Users fill the water tank of a floor robot at the tap, through a round hole of 14 mm in its polycarbonate roof, which is 2 mm thick. Design the stopper, 200,000 a year.

Taking the hole's centre as datum: the tank's rim is 11.5 mm away on the outer side, and toward the middle the roof is free for 24 mm before a recess begins. A lid closes 1.4 mm above the roof, so nothing may stand higher.

A pump draws 30 ml a minute from the tank, which has no other vent; the stopper must let that air in. Wet fingers pull it out several times a week. It should keep the water in while the box is carried, tilted, from tap to robot. Tap water only, up to 40 °C.

A soft stopper seals a moulded hole without a ring, and silicone stays soft in water. It is compression moulded in one piece.

Below the roof is a hollow collar 14.4 mm across, 0.4 larger than the hole, with a wall of 1.8 mm. Being hollow, it gives as it is pushed in. It is straight for 3 mm, past the roof's 2, then tapers over the next 2 to find the hole.

On top lies a flat flange 1.2 mm thick, 0.2 under the lid. It covers the hole by 2 mm all round and runs out 17.5 mm toward the middle as a tab for wet fingers. A tab that lies flat on the roof to its tip ends 6.5 mm short of the recess, so no finger gets under it. The underside of the tab's last 5 mm is therefore raised by 0.6: that leaves 0.6 of silicone over a gap for a fingernail, and once lifted the tab can be pinched.

Air enters through a 1 mm hole. At 0.5 ml a second it flows at only 0.6 m/s, so the pump feels no suction. When the tank tilts, surface tension holds about 4 × 0.072 / 0.001 = 290 Pa, or 29 mm of water. Tilted further it will weep a little, which I accept for a plug without a valve.

The part in build123d (millimetres):

```python
"""Fill plug."""

import math
from build123d import *

DRAFT, DEEP_DRAFT = 1, 0.6  # degrees: on walls to 20 deep, and on deeper ones
FILL_D = 14


def polar(r, angle, at=(0, 0)):
    return at[0] + r * math.cos(math.radians(angle)), at[1] + r * math.sin(math.radians(angle))


def disc(d, at=(0, 0)):
    return Face(Wire.make_circle(d / 2, Plane((*at, 0))))


def outline(points, r=0):
    """A closed outline; an entry of four numbers is an arc through the first two to the last two. r rounds every corner."""
    edges = []
    for last, point in zip([points[-1], *points], points):
        edges.append(Edge.make_three_point_arc(last[-2:], point[:2], point[2:]) if len(point) == 4 else Edge.make_line(last[-2:], point))
    face = Face(Wire(edges))
    face = face if face.normal_at().Z > 0 else -face
    return rounded(face, r) if r else face


def rounded(sketch, r):
    face = sketch.face()
    return face.fillet_2d(r, face.vertices())


def oval(a, ra, b, rb=None):
    """The outline of a belt round two circles."""
    rb = ra if rb is None else rb
    way = math.degrees(math.atan2(b[1] - a[1], b[0] - a[0]))
    spread = math.degrees(math.acos((ra - rb) / math.dist(a, b)))
    return outline([polar(rb, way - spread, b), (*polar(rb, way, b), *polar(rb, way + spread, b)), polar(ra, way + spread, a), (*polar(ra, way + 180, a), *polar(ra, way - spread, a))])


def raised(sketch, z0, z1, draft=None, on=Plane.XY):
    """The sketch extruded from z0 to z1, its walls leaning in toward z1. Walls to 3 deep need no draft."""
    depth = abs(z1 - z0)
    draft = (0 if depth <= 3.01 else DRAFT if depth <= 20 else DEEP_DRAFT) if draft is None else draft
    solids = []
    for face in sketch.faces():
        solid = Solid.extrude(face.moved(Location((0, 0, z0))), (0, 0, z1 - z0))
        if draft:
            walls = [f for f in solid.faces() if abs(f.normal_at().Z) < 0.5]
            solid = solid.draft(walls, Plane((0, 0, z0), z_dir=(0, 0, z1 - z0)), draft)
        solids.append(solid.moved(on.location))
    return solids[0] if len(solids) == 1 else Part(solids)


def pad(sketch, z0, z1, draft=None, on=Plane.XY):
    add(raised(sketch, z0, z1, draft, on))


def pocket(sketch, z0, z1, draft=None, on=Plane.XY):
    add(raised(sketch, z0, z1, draft, on), mode=Mode.SUBTRACT)


def spun(profile, arc=360, start=0):
    """A profile of (radius, z) revolved about z."""
    return Solid.revolve(outline(profile).moved(Plane.XZ.location), arc, Axis.Z).moved(Location((0, 0, 0), start))


with BuildPart() as plug:
    pad(oval((0, 0), FILL_D / 2 + 2, (-FILL_D, 0), 3.5), 0, 1.2)
    add(spun([(FILL_D / 2 - 1.6, 0), (FILL_D / 2 + 0.2, 0), (FILL_D / 2 + 0.2, -3), (FILL_D / 2 - 0.5, -5), (FILL_D / 2 - 1.5, -5)]))
    pocket(disc(1), 0, 1.2)  # air comes in here as the pump draws
    tip = -FILL_D - 3.5
    pocket(outline([(tip - 1, -6), (tip + 5, -6), (tip + 5, 6), (tip - 1, 6)]), 0, 0.6)  # a gap for a fingernail under the tab's tip

result = plug.part
```
